On the tail of a motor shaft a nut clamps, in a row, a resolver rotor and the inner ring of a 6201 bearing. This part goes between the two and passes the clamping force on.

Take the bearing's rear face as zero. The resolver's rotor starts at 4.0 mm; it is 20 mm across with a 9.5 mm bore. The bearing's inner ring is 18.4 mm across, and its seal begins just outside that. The shaft is 12 mm in diameter up to 3 mm, then steps down to 9.5 mm. Everything turns at up to 4,500 rpm, and the resolver must not wobble. It has to slide off by hand when the rear end is serviced. Yearly need: 2,000.

The resolver's rotor takes its squareness from this ring, so what matters is that the two ends are parallel. It is turned from free-cutting steel bar, and both ends are then ground to a length of 4 mm.

The outside is 16 mm. That keeps it on the bearing's inner ring, 1.2 mm inside the edge and clear of the seal. The bore is 12.1 mm, so it slides over the 12 mm shaft by hand. The wall of 1.95 mm gives π/4 × (16² − 12.1²) = 86 mm² to carry the nut's force.

The ring reaches 1 mm past the shaft's step, so the nut always clamps ring and bearing and never the step itself.

The model, in CadQuery:

```python
"""Bearing spacer. Through it the resolver's nut clamps the rear bearing's inner ring, so that the whole rear end slides on and off the shaft."""

import cadquery as cq

REAR_W = 10
REAR_BEARING_AT = 172
REAR_SPACER_D = 16
REAR_SPACER_BORE = 12.1
RESOLVER_AT = 186
REAR_SPACER_L = RESOLVER_AT - REAR_BEARING_AT - REAR_W
bore = REAR_SPACER_BORE
outside = REAR_SPACER_D
length = REAR_SPACER_L

result = cq.Workplane("XY").circle(outside / 2).circle(bore / 2).extrude(length)
```
